Inside a robot's sensor body, up to 6 kg of instruments stand above the floor on the part you'll design. The datum is the camera's pan axis, y to the rear. Six M4 posts carry it, at x ±88, y −120, 0 and 232. The pan motor hangs its shaft through at (0, 40), with a 10 mm boss and M3 threads at x ±9, y 32 and 65. Its gear centres must hold to 0.1 mm against two 5 mm dowels at (±35.5, 0). A slip ring stands on the axis: 8 mm rotor, three M3 screws at 17.5 radius. An M5 switch goes at (−17.7, −17.7). The circuit board has M3 at x ±65, y 140 and 230. Cased units have M4 at (±62, −85) and at x ±60, y 41 and 99. A stop button reaches in to x = 113. Its underside is shut off after assembly. 40 a year.

A flat sheet of 1.52 mm DX51D is enough. With half the load, 30 N, spread over the longest span of 232 mm, it sags about 0.4 mm. It is 200 × 380 mm, from y −135 to 245, which covers every unit and stays 13 mm short of the stop button.

Outline and screw holes are laser-cut. The gear centres need more care, so the 10.03 mm hole for the motor's boss and the two 5.1 mm holes for the dowels are drilled and reamed in one jig. With a 10.1 mm hole at the boss, the play alone, 0.05 at the dowels and 0.05 at the boss, would use up the 0.1 mm, and any error of the holes would come on top. At 10.03 mm the boss has only 0.015 either way, which leaves 0.1 − 0.05 − 0.015 = 0.035 mm for the holes' errors; the jig has to keep within that. The dowels place the deck and the deck places the motor; the 4.5 mm post holes only clamp.

Nobody can hold a nut underneath later, so the units, slip ring and switch screw into clinch nuts and the board stands on clinched posts. A 12 mm hole lets the rotor and its leads through.

The part in CadQuery (millimetres):

```python
"""Deck. Carries the pan motor, the slip ring and the electronics above the tray's floor."""

import math
import cadquery as cq

BOTH = (1, -1)
CLEAR = {3: 3.4, 4: 4.5, 5: 5.5, 6: 6.6, 8: 9, 10: 11}  # clearance holes, ISO 273 medium
CLINCH = {3: (6.3, 4.2, 1.5), 4: (7.9, 5.4, 2), 5: (8.7, 6.4, 2)}  # self-clinching nuts: body, shank, height
THIN = 1.52
DOWEL_D = 5
DECK = (200, 380)
DECK_Y = 55
DECK_POSTS = [(k * 88, y) for k in BOTH for y in (-120, 0, 232)]
CONTROLLER = (140, 100)
CONTROLLER_Y = 185
BOARD_INSET = 5
UNITS = {"Wireless bridge": (110, 70, 28), "Smoke sensor": (44, 44, 36), "Sound module": (44, 44, 36),
         "Servo driver": (118, 75, 34), "Contactor": (50, 46, 56), "Main fuse": (60, 24, 26), "Battery": (280, 180, 110),
         "Brake chopper": (100, 70, 40), "Brake resistor": (150, 80, 20)}
UNIT_EAR = 7
DECK_UNITS = {"Wireless bridge": (0, -85), "Smoke sensor": (-60, 70), "Sound module": (60, 70)}
PAN_MODULE = 1
PAN_TEETH = 60
PAN_PINION_TEETH = 20
PAN_CENTRES = PAN_MODULE * (PAN_TEETH + PAN_PINION_TEETH) / 2
PAN_DOWELS, WORM_BOSS, DOWEL_PLAY, BOSS_PLAY = [(k * 35.5, 0) for k in BOTH], 10, 0.1, 0.03  # the deck lies on the housing's dowels, the motor in the deck: of the gears' 0.1, the play leaves 0.035 for these three holes' errors, so they are reamed in one jig
PAN_INDEX_R = 25
PAN_INDEX_ANGLE = 225
WORM_HOLES = [(x, k * 9) for x in (-25, 8) for k in BOTH]
SLIP_RING_R = 17.5
SLIP_RING_HOLE = 12


def polar(r, angle):
    return r * math.cos(angle), r * math.sin(angle)


def circle_of(r, count, start=45):
    return [polar(r, math.radians(start + n * 360 / count)) for n in range(count)]


def corners_of(length, width):
    return [(i * length / 2, j * width / 2) for i in BOTH for j in BOTH]


def unit_holes(name, at, across=False):
    """The two fixing holes of a cased unit that stands at a place, lengthwise along x or across."""
    reach = UNITS[name][0] / 2 + UNIT_EAR
    return [(at[0] + k * reach * (not across), at[1] + k * reach * across) for k in BOTH]


def board_holes(size, at=(0, 0)):
    return [(at[0] + x, at[1] + y) for x, y in corners_of(size[0] - 2 * BOARD_INSET, size[1] - 2 * BOARD_INSET)]


PAN_MOTOR_HOLES = [(y, PAN_CENTRES - x) for x, y in WORM_HOLES]
SLIP_RING_SCREWS = circle_of(SLIP_RING_R, 3, -90)
PAN_INDEX = polar(PAN_INDEX_R, math.radians(PAN_INDEX_ANGLE))

deck = (
    cq.Workplane("XY")
    .box(*DECK, THIN, centered=(True, True, False))
    .edges("|Z")
    .fillet(6)
    .translate((0, DECK_Y, 0))
)
for d, spots in ((CLEAR[4], DECK_POSTS), (CLEAR[3], PAN_MOTOR_HOLES), (SLIP_RING_HOLE, [(0, 0)]),
                 (WORM_BOSS + BOSS_PLAY, [(0, PAN_CENTRES)]), (DOWEL_D + DOWEL_PLAY, PAN_DOWELS), (CLINCH[5][1], [PAN_INDEX]),
                 (CLINCH[3][1], SLIP_RING_SCREWS + board_holes(CONTROLLER, (0, CONTROLLER_Y))),
                 (CLINCH[4][1], [spot for name, at in DECK_UNITS.items() for spot in unit_holes(name, at, name != "Wireless bridge")])):
    deck = deck.cut(cq.Workplane("XY").pushPoints(spots).circle(d / 2).extrude(THIN))

result = deck
```
